This piece carries the electronics on the left side of a cart-moving robot, above a swinging wheel arm. Measured from the robot's centre and the floor, it joins an upright frame plate at 42.5 to the left that runs from 305 ahead to 305 behind. It holds the side cover by M6 screws 188 ahead and behind, 195 high, on a face 198 out, with square M6 nuts welded on its back. On top, at 228, stand a computer, a converter, a contactor, a speaker and a 130 × 90 circuit board. Below, a 200 mm tyre, 38 wide and centred 201.5 out, rises to 213. The arm strikes upward with up to about 1.1 kN at 226 ahead or behind, 165 out, after squeezing rubber buffers at 200 ahead and 160 behind. Upright ribs stand on top at 226 ahead and behind. 200 a year.

A shelf for equipment and a wall for the cover's screws can be one sheet with one fold. I use 4 mm S235, laser-cut, bent down along the outer edge with a 4 mm inner radius, and welded into the frame.

The folded skirt stiffens the edge. It reaches down to 181 where the cover's screws sit, but only to 206 between them, and to 217 right over the wheel, where about 3 mm remain to the raised tyre. There only 3 mm stay straight below the bend, too little to bear on the press brake's die, so the skirt is bent with its edge at 206 and the relief over the wheel is cut out afterwards.

The arm's blow lands directly under the ribs, whose feet pass through slots in the sheet, so it goes into upright plates and doesn't bend the tray. The buffers hang from countersunk M6 screws that lie flush under the equipment.

Units screw into M4 threads cut in the sheet, and the board stands on pressed-in standoffs. A 40 mm hole lets the speaker sound downward, and a 30 mm hole passes the motor's leads. Beyond 236 from the middle the sheet narrows to 128 out. Tabs locate it in the frame plate.

CAD program (CadQuery, mm):

```python
"""Left tray, in its place on the robot: ahead is -x, left is -y, and z counts from the floor."""

import math
import cadquery as cq

SIDES = (-1, 1)
CLEAR = {2: 2.4, 3: 3.4, 4: 4.5, 5: 5.5, 6: 6.6, 8: 9}  # clearance holes
SUNK_HEAD = 2.24  # ISO 10642 head over thread diameter

WALL = 3
WAIST_Y = 205  # from the middle to the outside of the covers' recessed walls
COVER_SCREW_X, COVER_SCREW_Z = 188, 195
POCKET_DEPTH = 4
SHEET, BEND_R = 4, 4
TUNNEL_HALF = 38.5
SPINE_END = 305
TAB, TAB_LENGTH, TAB_PLAY = 20, 3.5, 0.2  # tabs and slots locate the plates for welding
TRAY_TABS = (-150, 150)
RIB_FEET = (60, 145)
SPINE_OUT = TUNNEL_HALF + SHEET
TRAY_Z = 228
TRAY_OUT = WAIST_Y - POCKET_DEPTH - WALL
TRAY_END, TRAY_NECK, TRAY_ARCH, TRAY_TAB_Z = 236, 128, 120, 181
ARCH_Z, TYRE_RELIEF_Z, TYRE_RELIEF = 206, 217, (48, 26)  # the tyre keeps 3 from the skirt when the wheel arm is at its stop
RIB_X = 226
CABLE_HOLE = 30
MOTOR_CABLE_AT = (-190, -85)
ARM_T = 10
ARM_Y = 170
BUFFERS_X = (160, -200)
EAR = 7
# Units and boards: centre, size
CONTACTOR = ((-185, -152), (45, 50, 60))
COMPUTER = ((-98, -118), (112, 112, 45))
CONVERTER = ((180, -118), (64, 110, 38))
SPEAKER = ((268, -86), (48, 48, 24))
STANDOFF_D = 4.2
POWER_BOARD = ((52, -118), (130, 90))
BOARD_EDGE = 5


def ears(at, size):
    return [(at[0], at[1] + s * (size[1] / 2 + EAR - 2)) for s in SIDES]


def posts(at, size):
    dx, dy = size[0] / 2 - BOARD_EDGE, size[1] / 2 - BOARD_EDGE
    return [(at[0] + sx * dx, at[1] + sy * dy) for sx in SIDES for sy in SIDES]


def mirrored(half):
    """The outline whose half at +x is given."""
    return [*half, *[(-x, y) for x, y in half[::-1]]]


TRAY_UNITS = [CONTACTOR, COMPUTER, CONVERTER, SPEAKER]
BUFFERS = [(x, -(ARM_Y - ARM_T / 2)) for x in BUFFERS_X]

edge, start = TRAY_OUT - BEND_R - SHEET, TRAY_Z - BEND_R - SHEET
speaker_at, speaker_size = SPEAKER

# The level sheet, drawn on its top
half = [(SPINE_END, -SPINE_OUT), (SPINE_END, -TRAY_NECK), (TRAY_END, -TRAY_NECK), (TRAY_END, -edge)]
sheet = (
    cq.Workplane("XY", origin=(0, 0, TRAY_Z))
    .polyline(mirrored(half))
    .close()
    .extrude(-SHEET)
    .edges("|Z")
    .edges(
        cq.selectors.BoxSelector(
            (-TRAY_END - 1, -TRAY_NECK - 1, TRAY_Z - SHEET), (TRAY_END + 1, -TRAY_NECK + 1, TRAY_Z)
        )
    )
    .fillet(6)
    .pushPoints([p for unit in TRAY_UNITS for p in ears(*unit)])
    .circle(4 / 2)
    .cutThruAll()
    .pushPoints(posts(*POWER_BOARD))
    .circle(STANDOFF_D / 2)
    .cutThruAll()
    .pushPoints([MOTOR_CABLE_AT])
    .circle(CABLE_HOLE / 2)
    .cutThruAll()
    .pushPoints([speaker_at])
    .circle((speaker_size[0] - 8) / 2)
    .cutThruAll()
    .pushPoints([(way * RIB_X, -y) for way in SIDES for y in RIB_FEET])
    .rect(SHEET + TAB_PLAY, TAB + TAB_PLAY)
    .cutThruAll()
    .pushPoints([(x, -SPINE_OUT) for x in TRAY_TABS])
    .rect(TAB, 2 * TAB_LENGTH)
    .extrude(-SHEET)
    .pushPoints(BUFFERS)
    .cskHole(CLEAR[6], SUNK_HEAD * 6, 90)
)

# The quarter round by which the sheet turns down
outer = BEND_R + SHEET
diagonal = math.sqrt(0.5)
bend = (
    cq.Workplane("YZ", origin=(-TRAY_END, 0, 0))
    .moveTo(-edge, start + outer)
    .threePointArc((-edge - outer * diagonal, start + outer * diagonal), (-edge - outer, start))
    .lineTo(-edge - BEND_R, start)
    .threePointArc((-edge - BEND_R * diagonal, start + BEND_R * diagonal), (-edge, start + BEND_R))
    .close()
    .extrude(2 * TRAY_END)
)

# The skirt, with its arch over the tyre
half_skirt = [
    (TRAY_END, start),
    (TRAY_END, TRAY_TAB_Z),
    (TRAY_ARCH + 20, TRAY_TAB_Z),
    (TRAY_ARCH, ARCH_Z),
    (TYRE_RELIEF[0], ARCH_Z),
    (TYRE_RELIEF[1], TYRE_RELIEF_Z),
]
skirt = (
    cq.Workplane("XZ", origin=(0, -(TRAY_OUT - SHEET / 2), 0))
    .polyline(mirrored(half_skirt))
    .close()
    .extrude(SHEET / 2, both=True)
    .edges("|Y")
    .filter(lambda e: abs(e.Center().x) > TRAY_ARCH - 1 and e.Center().z < start - 1)
    .fillet(6)
    .edges("|Y")
    .filter(lambda e: abs(e.Center().x) < TYRE_RELIEF[0] + 1)
    .fillet(10)
    .pushPoints([(s * COVER_SCREW_X, COVER_SCREW_Z) for s in SIDES])
    .circle(CLEAR[6] / 2)
    .cutThruAll()
)

result = sheet.union(bend).union(skirt)
```
